- Closes the open front of a six-vane pump impeller and seals its eye against the casing.
- Datum: impeller axis and the plane where the flow passages end; distances run forward.
- Vanes: 2.9 mm wide at the tips, which stand 1 mm past the datum plane. Each is an arc through radius 18.5 mm at 0°, 32 mm at 42° and 45 mm at 83°, clockwise seen from the front. The impeller is polypropylene with glass, 94 mm across.
- Casing: flat wall at 5.5 mm; a 39 mm bore runs from there to 14 mm. Fixed ribs reach 15 mm radius inside the eye.
- The impeller floats 0.6 mm each way along its axis.
- 2,900 rpm in dilute acid, 0 to 80 °C. Leakage back to the eye should stay well below the duty flow of 60 L/min.
- Yearly need: 6,000.

The shroud has to become one piece with the vanes, with nothing in the joint for acid to attack. It is moulded in the impeller's own glass-filled polypropylene and welded on by ultrasound. Six grooves, 1 mm deep, take the vane tips. They are 0.3 mm narrower than the tips, and this overlap melts into the weld.

The disc is 3 mm thick and 95 mm across. It leaves 2.5 mm to the casing wall, or 1.9 mm with the impeller fully forward.

The neck reaches 12.5 mm forward, 1.5 mm short of the end of the bore, so the float cannot make it touch. It is moulded with stock and turned to 38.5 mm. The gap in the bore is then 0.25 mm, and I estimate that it lets 12 L/min back. The eye is about 32.6 mm across and clears the fixed ribs by 1.3 mm.

CAD program (CadQuery, mm):

```python
"""Shroud, with its neck as turned; a stock above 0 gives it as moulded.

Z = 0 is the plane where the flow passages end, and forward is -Z.
"""

import cadquery as cq
from math import cos, radians, sin, tan

DRAFT = tan(radians(0.6))
EYE_D = 38
NECK_X = 58
NECK_BORE = 39
NECK_GAP = 0.25
IMPELLER_X, IMPELLER_D, PLATE_T, VANES, VANE_H, VANE_T, VANE_SEAT = 75, 94, 3, 6, 4.5, 3, 1
CAMBER = ((18.5, 0), (32, 42), (IMPELLER_D / 2 - 2, 83))  # radius and angle of three points of a vane
WELD_SHEAR = 0.3  # interference of a vane's tip in the shroud's groove, which melts in the weld


def polar(r, angle):
    return r * cos(radians(angle)), r * sin(radians(angle))


def vane(width, height):
    """Backward-curved vane, for anticlockwise rotation as seen from the inlet."""
    start, middle, end = (polar(*p) for p in CAMBER)
    return (
        cq.Workplane("XY")
        .moveTo(*start)
        .threePointArc(middle, end)
        .offset2D(width / 2)
        .extrude(height)
    )


stock = 0

eye, neck, nose = EYE_D / 2 - 2.7, NECK_BORE / 2 - NECK_GAP, NECK_X - IMPELLER_X + VANE_H
tip = VANE_T - 2 * (VANE_H + VANE_SEAT) * DRAFT

shroud = (
    cq.Workplane("XZ")
    .polyline([
        (eye - 0.1, 0),
        (IMPELLER_D / 2 + 0.5, 0),
        (IMPELLER_D / 2 + 0.4, -PLATE_T),
        (neck + stock, -PLATE_T),
        (neck + stock / 2, nose + 0.5),
        (neck + stock / 2 - 0.5, nose),
        (eye + 0.1, nose),
    ])
    .close()
    .revolve(360, (0, 0), (0, 1))
    .faces(">Z")
    .edges(cq.selectors.RadiusNthSelector(0))
    .fillet(0.8)
)

groove = vane(tip - WELD_SHEAR, -VANE_SEAT)  # ultrasonic shear joint
for i in range(VANES):
    shroud = shroud.cut(groove.rotate((0, 0, 0), (0, 0, 1), i * 360 / VANES))

result = shroud
```
